Over the crew hatch of a submersible, the deck opens in two doors that meet on the centre line. This is the starboard one. People walk on it.

Datum: the centre line, and the opening's aft edge (y = 0, forward positive).

- The opening reaches x = 550 and y = 1060; its two outboard corners have a radius of 10 mm. The deck round it is a cylinder of 1809 mm radius; the door must lie flush.
- A steel ledge 15 mm below the deck's surface supports the door beyond x = 525, aft of y = 20 and forward of y = 1035.
- A stiffening rib, 20 mm wide and 60 mm deep, is bonded underneath at x = 30, from y = 90 to 1030.
- Hinge leaves at y = 60 and 1000: M6 screws 35 and 70 mm inboard of x = 552. The hinges' fixed halves are screwed to the steel ledge.
- Latch: 10 mm spindle at (40, 40), M6 screws at (16, 58) and (64, 58).
- Load: 800 N on the free edge.
- Sun, sea water, cold, and dives to 6000 m, where cold and pressure shrink the plastic by 1%. No fibre laminating. Two a year.

Lying flush on a ledge 15 mm down fixes the thickness: a 15 mm sheet, bent to the deck's radius. I form it from ASA, which weathers well and needs only a simple curved former at two a year.

Three edges lie on the ledge, with 16 to 21 mm of overlap. The fourth, on the centre line, hangs free, and there the rib works rather than the sheet. So the door stays a plain shell with nothing moulded into it.

I leave 4 mm to the deck on the three outer edges and 2 mm to the centre line, which makes 4 mm between the doors. It then measures 544 × 1052 mm and does not bind when it swings or when grit gets in. Left square, its two outboard corners would come within 1.5 mm of the deck's rounded ones; rounded to 6 mm, they keep the 4 mm there too.

Six holes are tapped M6 straight through the sheet, four for the hinge leaves and two for the latch. The 15 mm of plastic gives enough thread for hand-tight screws. A 12 mm hole passes the latch's 10 mm spindle.

The hinges must let the door shrink. At depth the 940 mm between them shorten by 9 mm, but the steel ledge holds both hinges in place and their play is under 2 mm, so with round holes in both leaves the screws would tear out or the sheet crack. I therefore ask the hinges' designer for two slots of 7 × 21 mm in the fore leaf, with seats of 12 × 26 mm, in which the screws can travel 10 mm aft and, in the sun, 4 mm forward. The aft leaf alone fixes the door. Even at 3 N m the fore leaf's two screws grip it with only some 2 kN, while the plastic round them bears 7 kN (2 × 6 × 15 mm at 40 MPa), so they slide before it gives. Sliding can loosen them, so they are checked before each dive.

The part in CadQuery (millimetres):

```python
"""Starboard door, in the craft's axes: the opening's aft edge is at y = 430, and the deck's top on the centre line at z = 3050."""

import math
import cadquery as cq

SIDES = (1, -1)  # starboard, port
SEAM, BELT = 2000, 60  # the side seam, and half the height of the upright belt that runs along it
WALL = 15
HALF_WIDTH, CROWN = 1470, 3050  # the hull's section amidships, the same along the whole door
FAR = 5000
DOOR_HALF = 550
DOOR_AFT = 430
DOOR_FORE = 1490
DOOR_GAP = 4
CUTTER_R = 10  # the radius of the opening's outboard corners
HINGE_Y = (490, 1430)  # the aft leaf fixes the door; the fore one needs slots, so that the door can shrink
HINGE_SCREWS = (-70, -35, 35, 65)
DOOR_LATCH = (40, 470)
LATCH_SCREWS = (24, 18)


def arcs_of(half, high):
    """Each quarter of a section is two arcs that meet at 45 degrees: the radii of the crown and of the side."""
    s = math.sqrt(0.5)
    return (s * half - (1 - s) * high) / (2 * s - 1), (s * high - (1 - s) * half) / (2 * s - 1)


CROWN_R = arcs_of(HALF_WIDTH, CROWN - SEAM - BELT)[0]
CROWN_AXIS = CROWN - CROWN_R


def on_deck(x, y, run=0):
    """A place on the outside of the deck, so far along its curve from x: z along its normal, x to starboard."""
    angle = math.asin(x / CROWN_R) + run / CROWN_R
    s, c = math.sin(angle), math.cos(angle)
    return cq.Plane(origin=(CROWN_R * s, y, CROWN_AXIS + CROWN_R * c), xDir=(c, 0, -s), normal=(s, 0, c))


def drill_at(body, places, d, depth=WALL):
    """Holes under screw heads."""
    for place in places:
        body = body.cut(cq.Workplane(place).workplane(offset=2).circle(d / 2).extrude(-(depth + 4)))
    return body


hinge_screws = [on_deck(DOOR_HALF + DOOR_GAP / 2, y, run) for y in HINGE_Y for run in HINGE_SCREWS if run < 0]
latch_screws = [on_deck(DOOR_LATCH[0], DOOR_LATCH[1] + LATCH_SCREWS[1], k * LATCH_SCREWS[0]) for k in SIDES]

# The cylinder that the deck follows amidships
deck = (
    cq.Workplane("XZ", origin=(0, DOOR_FORE, CROWN_AXIS))
    .circle(CROWN_R)
    .circle(CROWN_R - WALL)
    .extrude(DOOR_FORE - DOOR_AFT)
)

door = (
    cq.Workplane("XY", origin=(DOOR_GAP / 2, DOOR_AFT + DOOR_GAP, SEAM))
    .box(DOOR_HALF - 1.5 * DOOR_GAP, DOOR_FORE - DOOR_AFT - 2 * DOOR_GAP, FAR - SEAM, centered=False)
    .edges("|Z and >X")
    .fillet(CUTTER_R - DOOR_GAP)  # the gap stays the same round the corners
    .intersect(deck)
)
door = drill_at(door, hinge_screws + latch_screws, 6)
door = drill_at(door, [on_deck(*DOOR_LATCH)], 12)

result = door
```
